A hoist's strap comes off a roll whose size changes, and has to leave the head always in the same plane. It passes down between two of these rollers.

Requirements:
- Each roller's axis lies 13.4 mm from the strap's middle plane. The strap is 38 mm wide and 1.3 mm thick, and should run free between the rollers with some play.
- The strap presses on one roller with up to 300 N, 450 N at proof, and runs at up to 45 mm/s.
- Two gears turn beside the strap with 41 mm between their faces. Their teeth come within 8.4 mm of the roller's axis.
- The fixed axle is 10 mm. A 6800 bearing (10 × 19 × 5 mm) sits in each end, and a 12.5 mm sleeve keeps their inner rings apart.
- The strap must not chafe, and no grease may reach it.
- 1,000 rollers a year.

The gears overlap the roller's outline, so it has to live between them: 39.6 mm long, with 0.7 mm free at each end and still wider than the strap. A diameter of 24 mm leaves 2.8 mm between the two rollers for a 1.3 mm strap.

Acetal is smooth against polyester, needs no grease, and is turned from bar. The load is small for it, as 300 N spreads over 38 mm of strap.

Each end has a bearing seat 5 mm deep, so the bearing sits flush. The seat is 0.08 mm smaller than the bearing, a press fit for plastic, and leaves 2.5 mm of wall. Between the seats the bore is 16 mm: it clears the sleeve, and its shoulder meets only the outer rings. The second seat is cut in a collet that grips the finished outside, which keeps the two in line. The edges are chamfered by 0.5 mm.

The model, in build123d:

```python
"""Roller."""

from build123d import *

B6800 = (10, 19, 5)
PLASTIC_PRESS = 0.08
ROLLER_D = 24
ROLLER_L = 39.6


def rims(part, axis=Axis.Z):
    """The largest circle at each end of a round piece."""
    ends = part.edges().filter_by(GeomType.CIRCLE).group_by(axis)
    return [end.sort_by(SortBy.RADIUS)[-1] for end in (ends[0], ends[-1])]


with BuildPart() as part:
    Cylinder(ROLLER_D / 2, ROLLER_L)
    chamfer(rims(part), 0.5)
    with Locations([Rot(turn, 0, 0) * Pos(0, 0, ROLLER_L / 2) for turn in (0, 180)]):
        CounterBoreHole(8, (B6800[1] - PLASTIC_PRESS) / 2, B6800[2])

result = part.part
```
